The end wall of our machine's enclosure has two door leaves, each turning on an upper and a lower pin. Design the lug that takes a pin; the same piece should serve all four places.

Datum is the pin's axis, which is upright and 10 mm behind the wall's outer face. The wall is 1.9 mm steel sheet. Beside the opening, 14 mm from the axis, stands the flat side of a steel channel that reaches 25 mm back from the sheet. On the other side the room ends 36 mm from the axis.

The pin is 8 mm in diameter and fixed in the leaf. The lug begins at least 4 mm beyond the leaf's edge. At the bottom a bronze collar 15 mm across fills that gap, and the leaf's weight, about 16 kg, rests on the lug through it. The leaf swings 108 degrees, by hand, for service only. That makes 120 lugs a year.

A small block with one hole is enough: 23.1 x 28 mm, cut from 9.53 mm S235 plate.

It fits snugly behind the wall's sheet and against the channel's side, and is welded to the channel, which is much stiffer than the sheet. The front edge is 8.1 mm from the pin's axis, so the whole 15 mm collar still rests on it. The block is symmetrical about the hole across the wall, so one piece serves left, right, top and bottom.

The leaf's 157 N acts 14 mm from the weld. On a section of 23.1 x 9.53² / 6 = 350 mm³ that is about 6 MPa. The thickness serves the pin, which gets more than its own diameter of guidance.

The hole is drilled to 8.2 mm, which leaves the 8 mm pin free to turn. Laser cutting suits such a flat piece, and weldable mild steel is powder-coated together with the wall. The hole is plugged meanwhile: a coat of 0.06 to 0.1 mm would narrow it by 0.12 to 0.2 mm, and take most or all of the pin's play.

The model, in CadQuery:

```python
"""Hinge lug."""

import cadquery as cq

SHEET = 1.9
PANEL_GAP = 4
HINGE_INSET = 10
HINGE_LUG = 9.53
HINGE_EYE = 8.2


def make_hinge_lug():
    back, front = -15, HINGE_INSET - SHEET
    return (
        cq.Workplane("XY")
        .center((back + front) / 2, 0)
        .rect(front - back, 2 * (HINGE_INSET + PANEL_GAP))
        .extrude(HINGE_LUG)
        .cut(cq.Workplane("XY").circle(HINGE_EYE / 2).extrude(HINGE_LUG))
    )


result = make_hinge_lug()
```
